Each finger of a robot gripper stands on two swinging arms. One of these pins ties the finger to each arm and lets the arm turn. A year's machines take eight.

- Finger: printed plastic, with a 4.03 mm blind hole, 11 mm deep, in its underside. A vent groove, 1.5 mm wide, runs down the hole's side and lets the air out until the pin is home. The pin must be fixed in it for good.
- Arm: its upper bush face lies 1.5 mm below the finger. Two flanged plain bushes with 4.04 mm bores make a stack 10.5 mm high.
- Below the stack come a shim pack of about 0.5 mm and 0.05 mm of end play.
- The arm must come off for service, from below.
- Load: a hand pushes the finger with 25 N, 79 mm above its underside. Assume one pin takes it all.
- Dry laboratory air.

The load's long lever governs. Down to the middle of the upper bush it is about 82.5 mm, so the pin sees 25 × 82.5 = 2,060 N mm. In a 4 mm shank that is 330 MPa. I use 420 stainless bar, bought tempered to about 30 HRC, and turn the pin from it.

A 6 mm collar, 1.5 mm thick, keeps the finger at its height above the bush. Above it, a 10 mm shank is glued into the 11 mm hole, which leaves room at the bottom for surplus glue.

Below the collar, the groove for a 0.6 mm E-clip is placed so that the clip's upper face lies at 11.05 mm. That holds the bushes, the shims and the end play. The clip comes off to the side, and the arm then slides off downward.

The part in CadQuery (millimetres):

```python
"""Finger pin. Glued into the finger up to its collar."""

import cadquery as cq

LEAD = 0.3  # lead-in chamfer of fits
SHIM = 0.5
PIVOT_CLIP = (3.2, 7, 0.6)
E_GROOVE_W = 0.7
PIN_END = 1
BUSH_FLANGE_T = 0.75
END_PLAY = 0.05
PIVOT_D = 4
PIVOT_HEAD_D = 6
FINGER_ARM_T = 9
FINGER_COLLAR_T = 1.5
FINGER_SPIGOT = 10


def turned(*outline):
    """A solid of revolution about z from its outline (radius, z)."""
    return cq.Workplane("XZ").polyline(outline).close().revolve(360, (0, 0), (0, 1))


FINGER_STACK = FINGER_ARM_T + 2 * BUSH_FLANGE_T + END_PLAY + SHIM
FINGER_GRIP = FINGER_STACK + PIVOT_CLIP[2] - E_GROOVE_W
PIVOT_TAIL = E_GROOVE_W + PIN_END


def pin_shank(grip):
    """The outline from the tip, past the clip's groove, up to the collar's underside at z = 0, which is 1.5 below the finger."""
    r, groove, tip = PIVOT_D / 2, PIVOT_CLIP[0] / 2, -grip - PIVOT_TAIL
    return [(0, tip), (r - LEAD, tip), (r, tip + LEAD), (r, -grip - E_GROOVE_W), (groove, -grip - E_GROOVE_W), (groove, -grip), (r, -grip), (r, 0), (PIVOT_HEAD_D / 2, 0)]


r, top = PIVOT_D / 2, FINGER_COLLAR_T + FINGER_SPIGOT

result = turned(*pin_shank(FINGER_GRIP), (PIVOT_HEAD_D / 2, FINGER_COLLAR_T), (r, FINGER_COLLAR_T), (r, top - LEAD), (r - LEAD, top), (0, top))
```
